Moving part of a pump's relief valve. It opens when the delivery is blocked and lets water back to the suction side.

- Datum: the seat's edge, z 0, on the valve's axis, which lies horizontal.
- Seat: edge of a 7.0 bore, where a drill point of 118° widens it to an 11.8 bore. Both are in brass.
- Spring: 8 outside, 1 wire, 25 long as fitted, pressing 21.7 N. It stands on a plug's face at z 36.
- The plug has a pin, 5.5 across, that ends at z 24. It must stop the poppet after 3 mm.
- Up to 10 l/min pass the poppet inside the 11.8 bore.
- Opens at about 5.6 bar. Water or 15% glycol, 5 to 40 °C.
- 3,000 a year.

The poppet has to stay centred in its bore and yet let water past. Hexagon bar, 10 across flats, does both without milling: its corners measure 11.55 and run in the 11.8 bore with 0.25 of play, and the six gaps beside the flats add up to 23 mm². At 10 l/min the water passes there at 7 m/s.

A 45° cone meets the edge of the 7 mm bore on a line. It is steeper than the drill point, so only this edge touches, and the opening area is known: 21.7 N / 38.5 mm² is 5.6 bar.

The spring stands on a shoulder at z 11. A pin, 5.5 across, guides it from inside and ends at z 21, where it meets the plug's pin after 3 mm. Stainless 303 turns freely and does not rust onto the seat.

CAD program (OpenSCAD, mm):

```openscad
// Relief poppet. Its corners guide it in the bore, and the water passes its flats.

$fn = 96;

RELIEF_BORE = 7;
POPPET_FLATS = 10;
POPPET_L = 11;
POPPET_PIN = 10;
PIN_D = 5.5;

eps = 0.01;

// Revolves corners [r, z] about z, shut at the axis.
module turn(profile) {
    rotate_extrude()
        polygon(concat(
            [[0, profile[0][1]]],
            profile,
            [[0, profile[len(profile) - 1][1]]]
        ));
}

module hexagon(flats, lo, hi) {
    translate([0, 0, lo])
        linear_extrude(hi - lo)
            circle(d = flats / cos(30), $fn = 6);
}

// The chamfer of a hexagon's top.
function hexagon_profile(flats, top) =
    let (r = flats / 2 - 0.1, lean = tan(30) * 0.1 * flats)
    [[r, top], [r + 0.1 * flats, top - lean]];

// It guides the relief spring's end.
function pin_profile(z, length) = [
    [PIN_D / 2 - 0.5, z + length],
    [PIN_D / 2, z + length - 0.5],
    [PIN_D / 2, z]
];

module from_hexagon(flats, profile) {
    intersection() {
        turn(profile);
        hexagon(flats, profile[len(profile) - 1][1] - eps, profile[0][1] + eps);
    }
}

POPPET_CONE = [[RELIEF_BORE / 2 + 3, 3], [RELIEF_BORE / 2 - 1, -1]]; // on its seat at z = 0
POPPET_BACK = concat(
    pin_profile(POPPET_L, POPPET_PIN),
    hexagon_profile(POPPET_FLATS, POPPET_L)
);

from_hexagon(POPPET_FLATS, concat(POPPET_BACK, POPPET_CONE));
```
